A suction head slides up and down in front of a carriage, and this plate carries its two rails. Both mirrored hands of the machine need it. Datums are the head's middle line and a level line.

- Rails: 12 wide, 140 long, 15 to each side, centred at +21, with M3 screws at 25 pitch. One must be held straight.
- Carriage plate behind: M5 clearance holes at 0 and 52 across, +70 and -35 high; 4 mm dowels on the middle line at +82 and -22. Its top edge is at +91.
- Sensor bar: two M3 screws at 38 across, +34 and +2 high.
- A lift housing stands 32 from the middle on the other side.
- A round 12 mm cylinder on the middle line of one hand's head can rise to about -45.5 in overrun. Its switches, up to 10 to one side, rise only to about -50.

The rail seats lie 15 in front of the carriage. The head weighs up to 3.5 kg and may stop at 50 m/s² sideways, with the carriage. 120 a year.

One plate for both hands halves the number of drawings and spares. So every thread and pin hole runs right through, and the plate is simply turned over for the other gantry. It is 6061, 90 x 141 x 15, milled.

The thickness gives the rails' M3 screws and the M5 screws from behind as much thread as they can use. In an emergency stop the head pulls with 3.5 x 50 = 175 N, which four M5 screws hold by friction alone. Two 4 mm dowels keep the rails parallel to the lift.

For the straight rail I use two 3 mm pins, 100 apart, pressed in beside it. A milled shoulder would do the same on one face only, and the plate could no longer be turned over.

The rails reach down to -49, so the plate ends at -50. The cylinder would strike that edge in overrun. A notch 24 wide and 6 deep lets it rise. It takes away 3 mm of each rail's seat at the inner edge, but only over the last 5 mm of the rail.

The part in CadQuery (millimetres):

```python
"""Rear base."""

import cadquery as cq

CARRIAGE_Y = (-57, 91)
BASE_T = 15
Z_RAIL_PITCH = 25
Z_RAIL_HOLES = 6
Z_RAIL_W = 12
REAR = dict(x=(-30, 60), y=(-50, CARRIAGE_Y[1]), rail_x=15, rail_y=21,
            screws=((0, 70), (0, -35), (52, 70), (52, -35)), bar=(38, 18))
SENSOR_BAR_SCREW = 16
REAR_BASE_PINS, RAIL_PIN, RAIL_PIN_Y = (-22, 82), 3, 50
FLEX_RELIEF = (24, 6, 6.5)  # width, depth and corner radius
LEAD_IN = 0.4
PLAY = 0.05
PRESS = 0.02


def both(a, about=0):
    return (about - a, about + a)


def grid(xs, ys):
    """All points with these coordinates."""
    return [(x, y) for x in xs for y in ys]


def row(count, pitch, middle=0):
    return [middle + pitch * (k - (count - 1) / 2) for k in range(count)]


def block(xs, ys, r):
    """A plate of the base's thickness over these spans, with rounded corners."""
    return (
        cq.Workplane("XY")
        .center(sum(xs) / 2, sum(ys) / 2)
        .box(xs[1] - xs[0], ys[1] - ys[0], BASE_T)
        .edges("|Z")
        .fillet(r)
    )


def flex_relief(x, edge):
    """A notch in a lower edge, for the cylinder that rises into it in overrun."""
    wide, deep, r = FLEX_RELIEF
    return block(both(wide / 2, x), (edge - 2 * r, edge + deep), r)


RAIL_PINS = grid([-REAR["rail_x"] - (Z_RAIL_W + RAIL_PIN) / 2], both(RAIL_PIN_Y, REAR["rail_y"]))  # one rail lies against them

# A rail base; all its threads run through, so that it serves either gantry.
part = (
    block(REAR["x"], REAR["y"], 2)
    .cut(flex_relief(0, REAR["y"][0]))
    .faces(">Z")
    .workplane(origin=(0, 0, 0))
    .pushPoints(REAR["screws"])
    .hole(5)
    .pushPoints(grid(both(REAR["rail_x"]), row(Z_RAIL_HOLES, Z_RAIL_PITCH, REAR["rail_y"])))
    .hole(3)
    .pushPoints(grid([REAR["bar"][0]], both(SENSOR_BAR_SCREW, REAR["bar"][1])))
    .hole(3)
)

# Reamed holes with their lead-in: PRESS under size where a pin is pressed in, PLAY over where it slips in.
rail_pin_d = RAIL_PIN - PRESS
base_pin_d = 4 + PLAY
part = (
    part.pushPoints(RAIL_PINS)
    .cskHole(rail_pin_d, rail_pin_d + 2 * LEAD_IN, 90)
    # from below, with local x along y
    .copyWorkplane(cq.Workplane("YX", origin=(0, 0, -BASE_T / 2)))
    .pushPoints([(y, 0) for y in REAR_BASE_PINS])
    .cskHole(base_pin_d, base_pin_d + 2 * LEAD_IN, 90)
)

result = part
```
